- Sixteen of these cushion a 1.13 kg rover in its launch container, eight on each rim of its drum. That makes 32 a year.
- Datum: the rim's square edge, where the flat face meets one of the drum's side facets. The facet is 20.8 mm wide.
- On the face, solar cells start 2.5 mm in from the edge. On the side, solder starts 4.15 mm down from it.
- The container's curved supports close on the rim from the side, and must hold the rover sideways as well as along its axis.
- Load: 40 g. Sideways about four pads share it, some 110 N each.
- The surface under the pad is thin plastic tape and laminate, backed by a metal frame. The pad must come off for repairs without tools that could reach the cells.
- Vacuum, −80 to +70 °C.

The pad has to hold in two directions from one corner, so its section is a hook. It lies 1.7 mm in on the face and 4.1 mm down the side, inside the limits set by cells and solder. Bonded there, it bears against both surfaces, and a repair only means peeling it off and bonding on a new one.

Outside, a sloping face runs from 1.5 mm above the rim to 3.3 mm out from the side. At about 58° to the drum's face, it turns the supports' push into a sideways and an axial hold. The slope is 5.5 mm long and the pad 20.4 mm. Between the grooves about 60 mm² bear, so 110 N sideways presses with 110 / sin 58° / 60 = 2.2 MPa, little for nylon. The length leaves 0.2 mm at each end of the facet.

At 32 a year a mould wouldn't pay, and the small grooved hook would be fiddly to mill. Printed from PA12 powder, it needs no supports, and many fit in one batch. The slope carries 19 fine grooves, 0.25 mm deep at 1 mm pitch.

The pad is thinnest where it bends round the rim's edge, and that sets how far out the slope lies. It passes 1.13 mm from the hook's inner corner, which leaves 0.88 mm under a groove, where powder printing needs about 0.8 mm. A slope 1 mm farther in would pass the corner at 0.28 mm and leave only 0.03 mm under a groove. The container's designer is asked to set the supports 1 mm farther out, to suit a pad that stands 3.3 mm out from the side.

The model, in build123d:

```python
"""Rim pad."""

from build123d import *

PAD_L = 20.4
PAD_SECTION = [(0, 0), (-1.7, 0), (-1.7, 1.5), (0.4, 1.5), (3.3, -3.2), (2.5, -4.1), (0, -4.1)]  # outward and up from the rim's edge, where 0.88 is left under the grooves
PAD_GROOVES, PAD_GROOVE_PITCH, PAD_GROOVE_DEPTH = 19, 1, 0.25

crest, foot = (Vector(0, -out, up) for out, up in PAD_SECTION[3:5])
with BuildPart() as pad:
    with BuildSketch(Plane.YZ):
        Polygon(*[(-out, up) for out, up in PAD_SECTION], align=None)
    extrude(amount=PAD_L / 2, both=True)
    with BuildSketch(Plane((crest + foot) / 2, x_dir=(1, 0, 0), z_dir=foot - crest)):
        with GridLocations(PAD_GROOVE_PITCH, 0, PAD_GROOVES, 1):
            RegularPolygon(PAD_GROOVE_DEPTH, 4)
    extrude(amount=(foot - crest).length, both=True, mode=Mode.SUBTRACT)

result = pad.part
```
